Cooling air leaves the helicopter's plastic cowling through a long opening in each side. We need a cover for it that lets the air out and keeps a 12 mm finger away from the belts behind.

Take the centre of the opening as datum. The opening is 442 mm long and 46 mm high, with fully rounded ends, in a flat area of the shell. The cover may lap onto the shell by up to 14 mm all round. The shell has 3.3 mm holes for 3.2 mm blind rivets: eight columns at a pitch of 56 mm, each with a hole 28 mm above and 28 mm below the centreline, and one more on the centreline 225 mm from the centre at each end.

Leave at least 7,500 mm² open. The air may reach 80 °C. We need 60 a year, for left and right sides.

The cover has to pass air, stop a finger and stay flat in warm air. I laser-cut it from 1 mm 5052-H32 sheet: the outline, slots and rivet holes come from one cut, without a tool.

The plate is 462 by 66 mm, so it laps the straight edges of the opening by 10 mm. Two rows of 23 upright slots fill the middle. Each slot is 10 mm wide, under the 12 mm finger, and 21 mm long. Together they open 46 × 188.5 = 8,670 mm².

Bars of 8 mm stand between neighbouring slots, and a 3 mm strip separates the rows. The slots end 22.5 mm from the centreline, just inside the shell's opening, so none is masked. The 18 holes match the shell. The plate is symmetrical, so one piece serves both sides.

From 20 to 80 °C the ABS shell outgrows the aluminium by 225 × 60 × (90 − 24) × 10⁻⁶ = 0.9 mm at each end rivet. Round holes throughout would give only 0.1 mm, and cover and shell would bow. So only the middle four are round, and hold the cover in place. The 14 others are slots along the plate, 3.5 mm wide and 5.5 mm long; round a rivet that fills the shell's 3.3 mm hole they give (5.5 − 3.3) / 2 = 1.1 mm each way. Their rivets are set with a slotted 0.1 mm shim under the head, which is then pulled out, so that the plate can slide.

The part in build123d (millimetres):

```python
"""Grille."""

from build123d import *

GRILLE_L = 462
GRILLE_H = 66
GRILLE_T = 1
GRILLE_RIVETS = [(56 * (k - 3.5), v) for k in range(8) for v in (-28, 28)] + [(u, 0) for u in (-225, 225)]
GRILLE_SLOTS, GRILLE_SLOT = 23, (10, 21, 18)  # width, height, pitch
GRILLE_SLIDE = (5.5, 3.5)  # all rivets but the middle four stand in slots, as the warm shell outgrows the plate

with BuildPart() as grille:
    with BuildSketch():
        RectangleRounded(GRILLE_L, GRILLE_H, 26)
        with GridLocations(GRILLE_SLOT[2], GRILLE_SLOT[1] + 3, GRILLE_SLOTS, 2):
            SlotOverall(GRILLE_SLOT[1], GRILLE_SLOT[0], rotation=90, mode=Mode.SUBTRACT)
        with Locations(*[(u, v) for u, v in GRILLE_RIVETS if abs(u) < 56]):
            Circle(3.3 / 2, mode=Mode.SUBTRACT)
        with Locations(*[(u, v) for u, v in GRILLE_RIVETS if abs(u) > 56]):
            SlotOverall(*GRILLE_SLIDE, mode=Mode.SUBTRACT)
    extrude(amount=GRILLE_T)

result = grille.part
```
